A battery pack of about 18 kg is slid in and out of a vehicle by hand. Design the body of its case. The two ends and the lid are separate flat sheets.

Datum: the middle of the floor's underside, x across the vehicle, y toward its rear.

- Bay: 429 mm wide in x, 127 mm high including a 2.28 mm lid. That height is measured at the sides, where the pack slides on strips beyond x = ±191 and under tabs beyond x = ±175. Between these, 7 mm stays free under the floor and over the lid for screw heads. A fixed stop meets the rear face.
- Cell block: 290 × 164 × 104 mm, lowered in from above. M5 screws from below at (±125, ±62).
- Fuse and electronics: up to 36 × 160 × 42 mm, M5 from below at (±172, ±50).
- 10 mm leads run beside the cells.
- Two grips on the front face: M5 screws at x = ±124, heights 27 and 97.
- Lid: 427 × 212 mm, M4 screws at x = −170, 0 and 170, y = ±94, taken off for service.

Yearly need: 40.

One bent sheet makes the floor, front, rear and two top flanges. That leaves no seam under the cells or behind the grips, where the weight hangs. At 40 a year laser cutting and four bends need no special tools.

DC01 sheet of 2.28 mm bends cleanly to a 2.5 mm inner radius. The body is 427 mm wide, which leaves 1 mm each side in the bay, and 124 mm high under its lid.

It is 212 mm deep. The flanges turn in by 20 mm, so the opening is 172 mm and the 164 mm cell block passes with 4 mm each side. Below the flanges nearly 22 mm stays free beside the cells, enough for the leads.

Six 5.4 mm holes in the flanges take clinch nuts for the lid, since the sheet is too thin for lasting M4 threads. The floor has eight 5.5 mm holes and the front has four.

The model, in build123d:

```python
"""Pack shell."""

from build123d import *

CLEAR = {3: 3.4, 4: 4.5, 5: 5.5, 6: 6.6, 8: 9, 10: 11, 12: 13.5, 20: 22}  # ISO 273, medium
CLINCH_HOLE_D = 5.4
PACK_W = 427
PACK_L = 212
PACK_H = 124
PACK_FLANGE = 20
PACK_SCREWS = [(x, y) for x in (-170, 0, 170) for y in (12 - PACK_L / 2, PACK_L / 2 - 12)]
HANDLE_X = 124
HANDLE_Z = 62
HANDLE_HOLES = 70
SMALL_SCREW = 5
CELL_HOLES = [(x, y) for x in (-125, 125) for y in (-62, 62)]
BMS_X = 172
BMS_HOLES = (-50, 50)
SHEET_T = 2.28
SHEET_BEND = 2.5
PACK_LINE = [(PACK_FLANGE - PACK_L / 2, PACK_H), (-PACK_L / 2, PACK_H), (-PACK_L / 2, 0), (PACK_L / 2, 0), (PACK_L / 2, PACK_H), (PACK_L / 2 - PACK_FLANGE, PACK_H)]


def level(z):
    return Plane.XY.offset(z)


def holes(plane, spots, d, depth=None):
    with Locations(plane), Locations(*spots):
        Hole(d / 2, depth)


def bent_section(line, thickness, radius):
    """The section of a bent sheet, from its outer line."""
    outer = [Vector(*corner) for corner in line]
    inward = [Vector(a.Y - b.Y, b.X - a.X).normalized() for a, b in zip(outer, outer[1:])]
    inner = [p + (a + b) * (thickness / (1 + a.dot(b))) for p, a, b in zip(outer, inward[:1] + inward, inward + inward[-1:])]
    section = Face(Wire.make_polygon(outer + inner[::-1]))
    for corners, r in ((outer, radius + thickness), (inner, radius)):
        section = section.fillet_2d(r, [v for v in section.vertices() if any(v.distance_to(c) < 1e-6 for c in corners[1:-1])])
    return Plane.YZ * section


PACK_GRIP_HOLES = [(x, HANDLE_Z + z) for x in (-HANDLE_X, HANDLE_X) for z in (-HANDLE_HOLES / 2, HANDLE_HOLES / 2)]
PACK_FLOOR_HOLES = CELL_HOLES + [(x, y) for x in (-BMS_X, BMS_X) for y in BMS_HOLES]

section = bent_section(PACK_LINE, SHEET_T, SHEET_BEND)
with BuildPart() as p:
    extrude(section, PACK_W / 2, both=True)
    holes(level(PACK_H), PACK_SCREWS, CLINCH_HOLE_D, SHEET_T)
    holes(level(0), PACK_FLOOR_HOLES, CLEAR[SMALL_SCREW], SHEET_T)
    holes(Plane.XZ.offset(PACK_L / 2), PACK_GRIP_HOLES, CLEAR[SMALL_SCREW], SHEET_T)

result = p.part
```
